- Closes the box that keeps a patrol robot's control board dry, inside a vented bay where some spray gets in.
- Datum: centre of the box, seen from above. The box measures 136 x 108 mm outside and has a flat rim 6 mm wide.
- A 3 mm closed-cell foam gasket lies on the rim and must end up 2 mm thick. It then pushes back with about 0.03 N/mm².
- Four 7.5 mm bosses at (±73, ±45) stand 2 mm above the rim. They take 3.5 mm tapping screws.
- A light pipe for a 4 mm hole shows the status lamp at (19, 0).
- Opened for service with a screwdriver only.
- 100 a year.

The lid has to stay flat between screws 146 mm apart, or the gasket opens halfway. The foam loads each long side with 6 x 0.03 = 0.18 N/mm. Taking half the lid as a beam, 2 mm aluminium bows about 0.4 mm, which leaves more than half of the 1 mm squeeze. Sheet of 1 mm is eight times less stiff and would lose most of the squeeze.

So it is a flat 2 mm blank of 5052, 159 x 110 mm with 5 mm corners. That covers the screw bosses and oversails the long walls by 1 mm. The four holes are 4 mm, and a fifth 4 mm hole takes the light pipe. The bosses set the squeeze, so the lid needs no step or rim of its own.

Everything is in one plane, so laser cutting makes it complete. Tumbling takes off the sharp edges, and 5052 can stay bare in this damp.

The model, in build123d:

```python
"""Box lid."""

from functools import cache
from build123d import *

def corners(length, width, u=0, v=0):
    return [(u + a * length / 2, v + b * width / 2) for a in (-1, 1) for b in (-1, 1)]


CLEAR = {2.9: 3.4, 3: 3.4, 3.5: 4, 4: 4.5, 5: 5.5, 6: 6.6}
PLATE = 2
BOX = (136, 108, 43)
LID_SCREWS = corners(146, 90)
STATUS_LED = (19, 0)
LIGHT_PIPE_D = 4


def circles(plane, points, diameter):
    with BuildSketch(plane) as sketch:
        with Locations(*points):
            Circle(diameter / 2)
    return sketch.sketch


def holes(plane, points, diameter, depth):
    """Holes from the plane along its normal; a negative depth goes the other way."""
    extrude(circles(plane, points, diameter), amount=depth, mode=Mode.SUBTRACT)


@cache
def make_box_lid():
    with BuildPart() as lid:
        with BuildSketch():
            RectangleRounded(BOX[0] + 23, BOX[1] + 2, 5)
        extrude(amount=PLATE)
        holes(Plane.XY, LID_SCREWS, CLEAR[3.5], PLATE)
        holes(Plane.XY, [STATUS_LED], LIGHT_PIPE_D, PLATE)
    return lid.part


result = make_box_lid()
```
